A welding robot's skid stands on two parallel long members, 788 mm apart between centres, and this is one of them; 300 are needed a year. It rests on two floor straps, 90 mm wide and 1,815 mm apart between centres, and a 50.8 mm square sill lies along its top, overlapping it by 24 mm at the outer edge. Measured from the first strap's centre, cross members 101.6 mm square butt against its inner face at 20, 260, 720, 1,000 and 1,795 mm, flush at top and bottom, and on one of the two, 76.2 mm square stubs meet the outer face at 303 and 1,332 mm. Robot weight and its hardest sideways swing together put up to 4.7 kN near mid-span, indoors, among weld spatter.

The load sits between two supports, so this is a beam: 4.7 kN × 1.815 m / 4 = 2.1 kN m. I take 101.6 mm square tube with a 3.2 mm wall, in S235. Its section modulus is about 40,000 mm³, which gives 53 MPa. Sag is about 1.4 mm if the rest of the frame is not counted.

Square tube gives the cross members and stubs flat faces to weld to, and its height matches the cross members, so the frame is flush above and below. An open channel would be easier to paint inside but would twist under the stubs.

The length is 1,895 mm. Each end runs 40 mm past its strap's centre, which leaves a 5 mm ledge of strap for the end weld. The piece is only sawn to length, since everything joins by welding and no holes are needed. The cut edges are broken by 0.3 mm, so that they don't cut hands and the paint holds.

The part in FreeCAD (millimetres):

```python
"""Rail, lying along z from its sawn end; the first strap's centre is at z = 40."""

import FreeCAD as App
import Part
from FreeCAD import Vector

EDGE_BREAK = 0.3  # on the cut edges of pieces that are too large to tumble
TUBE, TUBE_WALL = 101.6, 3.2
RAIL_X = (-900, 995)


def oblong(side, r, length):
    """A square bar with round corners, along z from 0."""
    bar = Part.makeBox(side, side, length, Vector(-side / 2, -side / 2, 0))
    corners = [e for e in bar.Edges if abs(e.CenterOfMass.z - length / 2) < 1e-3]
    return bar.makeFillet(r, corners)


def square_tube(side, wall, length):
    """Along z from 0."""
    return oblong(side, 2 * wall, length).cut(oblong(side - 2 * wall, wall, length))


def break_edges(body, size):
    """Chamfers the edges between a tube's skin and its cut faces; size 0 leaves it as cut."""
    if not size:
        return body
    rims = [e for e in body.Edges if abs(e.Vertexes[0].Z - e.Vertexes[-1].Z) < 1e-3]
    return body.makeChamfer(size, rims)


tube = square_tube(TUBE, TUBE_WALL, RAIL_X[1] - RAIL_X[0])
result = break_edges(tube, EDGE_BREAK)
Part.show(result)
```
